A video transmitter in the closed hull of a rescue boat gives off up to 3 W through its base. It stands on a plastic shelf, which carries no heat away. Something must pass the heat to the still air in the hull, at no more than 20 K above it.

- Transmitter: base 44 x 50 mm, 18 mm high, with an ear on each 44 mm end; the ears' M4 holes are 64 mm apart.
- The shelf has M4 inserts at the same 64 mm.
- Two plugs and their leads leave one 44 mm end, 13 mm each side of the middle.
- Free room on the shelf: 71 mm across, 150 mm along the transmitter's axis, 62 mm high.
- Screws are driven from above.
- Salty, damp air; 200 a year.

At 3 W and 20 K, still air that takes about 10 W/m²K calls for 150 cm² of free surface. A channel of 1.5 mm sheet gives it: 54 mm wide, 30 mm high and 120 mm long. Both faces of the two walls and the free part of the floor come to about 170 cm², without the underside. The rise is then 3 / (0.017 x 10) = 18 K.

The transmitter sits on the floor between the walls, and the open ends let its plugs and leads out straight. Two 4.5 mm holes, 64 mm apart, line up with transmitter and shelf, so the same two screws clamp all three.

It is cut on the laser and bent twice, which needs no tool of its own. 5052 aluminium bends to a 1.5 mm inside radius without cracking and stands salt air well. Dark anodising protects it further and helps it to radiate.

The model, in FreeCAD:

```python
"""Heat sink."""

import FreeCAD as App
import Part
from FreeCAD import Vector

CLEAR = {3: 3.4, 4: 4.5, 5: 5.5, 8: 9}  # holes that screws pass through
POWER_UNITS = {"Main fuse": (86, 805, 28, 44, 28), "Safety switch": (86, 890, 44, 56, 28), "Speed controller": (86, 1030, 56, 96, 34)}
UNITS = POWER_UNITS | {"Video transmitter": (-77, 855, 44, 50, 18)}
UNIT_TAB = 14
SINK_W, SINK_L, SINK_H, SINK_T, SINK_R = 54, 120, 30, 1.5, 1.5


def round_bottom_box(width, bottom, radius):
    """A box along y, with its two long bottom edges rounded."""
    box = Part.makeBox(width, SINK_L, SINK_H, Vector(-width / 2, -SINK_L / 2, bottom))
    edges = [e for e in box.Edges
             if abs(e.CenterOfMass.z - bottom) < 1e-6 and abs(e.CenterOfMass.y) < 1e-6]
    return box.makeFillet(radius, edges)


t = SINK_T
sink = round_bottom_box(SINK_W, 0, SINK_R + t).cut(round_bottom_box(SINK_W - 2 * t, t, SINK_R))

pitch = UNITS["Video transmitter"][3] + UNIT_TAB
for y in (-pitch / 2, pitch / 2):
    sink = sink.cut(Part.makeCylinder(CLEAR[4] / 2, t + 2, Vector(0, y, -1)))

result = sink
Part.show(result)
```
